- Floor of a spraying drone's body. It ties four arms together and carries legs and electronics.
- Datum: body centre, x right, y forward, mm. Arms point to 45°, 135°, 225° and 315°; "arm" positions are along it, then across to its left.
- M4 screws: arm (108, ±24) and (159.8, ±12.7); leg sockets (±122, ±66).
- M3 screws: circuit board (±44, 0), (0, ±44); loom clips, arm (80, −12); canopy blocks (69, 148.35), (−55, 148.35), (55, −148.35), (−69, −148.35); hose splitters (−66, ±30).
- Hose grommets for 12 mm holes: arm (127, −8). M12 cable glands: (±32, −120), (124, −42).
- The canopy's rim above is an octagon: 161.5 to the sides, 158.5 to the ends, 175.5 to the arm faces, corners R 13.5. Hands meet the plate's edge.
- At full thrust each arm pulls outward with 1.7 kN, shared by its four screws.
- Rain and pesticide mist. 500 a year.

The pull lies in the plate's own plane, so a flat sheet does the work without ribs or folds. Each arm screw takes about 1,700 / 4 = 425 N. On a 4 mm screw in 2 mm sheet that is 53 MPa of bearing pressure, which 6061-T6 carries easily.

I laser-cut the outline and all 41 holes in one setting, so the arms' positions depend on one cut and no drilling jig is needed. M4 screws get 4.5 mm holes, M3 screws 3.4 mm, and the glands 12.2 mm.

The outline follows the canopy's octagon and stands 1 mm outside its rim all round, with corners of 14.5 mm on the same centres. The plate therefore takes a bump before the canopy's edge does. Because hands meet that edge, it is chamfered by 0.3 mm on both faces. Anodising follows, against the spray.

The model, in FreeCAD:

```python
"""Bottom plate."""

import math
import FreeCAD as App
import Part
from FreeCAD import Vector

CLEAR = {3: 3.4, 4: 4.5, 5: 5.5}
EDGE_BREAK = 0.3  # on cut edges that a hand meets
RUN = 0.2  # play of a cable gland in its hole
ARM_ANGLES = (225, 315, 45, 135)  # near left, near right, far right, far left
PLATE_T = 2
BODY_X, BODY_Y, BODY_R = 160, 157, 174  # the octagon: side, end and arm faces
PLATE_RIM = 2.5
INNER_POST = (108, 24)  # along and across the arm
GROMMET_HOLE, GROMMET_AT = 12, (127, -8)  # along and across each arm: its hose enters from below, so that no liquid passes the electrics
GLAND_D = 12  # M12 cable gland
LEAD_HOLES = [(-32, -120), (32, -120)]
PUMP_LEAD_HOLE = (124, -42)
LOOM_CLIP_R = 80
LOOM_CLIP_TAIL = 12
BLOCK_W = 8
BLOCK_STEP = 7
CANOPY_WALL = 1.65
CANOPY_CORNER = 12
CHANNEL_X = 62
CHANNEL_DEPTH = 3
LEG_X = 140
LEG_Y = 85
FOOT_SCREW = (-18, 19)
Y_SCREW, SPLITTER_AT = 24, (-90, 30)  # the two hose splitters are Y-pieces, screwed under the plate, in the open
PDB_SCREW = 44


def sin(degrees):
    return math.sin(math.radians(degrees))


def cos(degrees):
    return math.cos(math.radians(degrees))


def polar(radius, angle):
    return radius * cos(angle), radius * sin(angle)


def pattern(radius, count=4, start=45):
    return [polar(radius, start + 360 * k / count) for k in range(count)]


def both_sides(half):
    """An outline from its right half."""
    return [*half, *((-x, y) for x, y in reversed(half) if x)]


def four_ways(quarter):
    """An outline from its first quadrant, listed from the y axis to the x axis."""
    return both_sides([*quarter, *((x, -y) for x, y in reversed(quarter) if y)])


def turn(angle):
    return App.Rotation(Vector(0, 0, 1), angle)


def spot(place, x=0, y=0):
    p = place.multVec(Vector(x, y, 0))
    return p.x, p.y


ARMS = [App.Placement(Vector(0, 0, 0), turn(angle)) for angle in ARM_ANGLES]
OUTER_POST = turn(-45).multVec(Vector(LEG_X + FOOT_SCREW[0], LEG_Y + FOOT_SCREW[1], 0))  # it takes a leg socket's screw
POSTS_IN_ARM = [(r, side * t) for r, t in (INNER_POST, (OUTER_POST.x, OUTER_POST.y)) for side in (1, -1)]
POSTS = [spot(arm, r, t) for arm in ARMS for r, t in POSTS_IN_ARM]
FOOT_BOLTS = [(sx * (LEG_X + FOOT_SCREW[0]), sy * (LEG_Y - FOOT_SCREW[1])) for sx, sy in ((-1, -1), (1, -1), (1, 1), (-1, 1))]  # each into a post beside the arm
CHANNELS = [(sx * CHANNEL_X, sy) for sy in (-1, 1) for sx in (-1, 1)]
BLOCKS = [App.Placement(Vector(x, sy * (BODY_Y - CHANNEL_DEPTH - CANOPY_WALL), 0), turn(90 - 90 * sy)) for x, sy in CHANNELS]  # y outward
BLOCK_SCREWS = [spot(block, BLOCK_STEP, -BLOCK_W / 2) for block in BLOCKS]
PDB_SCREWS = pattern(PDB_SCREW, start=0)
GLANDS = [*LEAD_HOLES, PUMP_LEAD_HOLE]
HOSE_HOLES = [spot(arm, *GROMMET_AT) for arm in ARMS]
CLIP_POSTS = [spot(arm, LOOM_CLIP_R, -LOOM_CLIP_TAIL) for arm in ARMS]
SPLITTER_SCREWS = [(SPLITTER_AT[0] + Y_SCREW, side * SPLITTER_AT[1]) for side in (-1, 1)]


def octagon(grow=0):
    x, y, diagonal = BODY_X + grow, BODY_Y + grow, (BODY_R + grow) * math.sqrt(2)
    return four_ways([(diagonal - y, y), (x, diagonal - x)])


BOTTOM_HOLES = {CLEAR[3]: PDB_SCREWS + CLIP_POSTS + BLOCK_SCREWS + SPLITTER_SCREWS, CLEAR[4]: POSTS + FOOT_BOLTS, GROMMET_HOLE: HOSE_HOLES, GLAND_D + RUN: GLANDS}


def bottom_outline():
    points = [Vector(x, y, 0) for x, y in octagon(PLATE_RIM)]
    return Part.Face(Part.makePolygon(points + points[:1]))


plate = bottom_outline().extrude(Vector(0, 0, PLATE_T))
corners = [e for e in plate.Edges if e.BoundBox.ZLength > PLATE_T / 2]
plate = plate.makeFillet(CANOPY_CORNER + PLATE_RIM, corners)
rims = [e for e in plate.Edges if e.BoundBox.ZLength < PLATE_T / 2]
plate = plate.makeChamfer(EDGE_BREAK, rims)
holes = [Part.makeCylinder(d / 2, PLATE_T + 2, Vector(x, y, -1)) for d, places in BOTTOM_HOLES.items() for x, y in places]
plate = plate.cut(holes)

result = plate
Part.show(result)
```
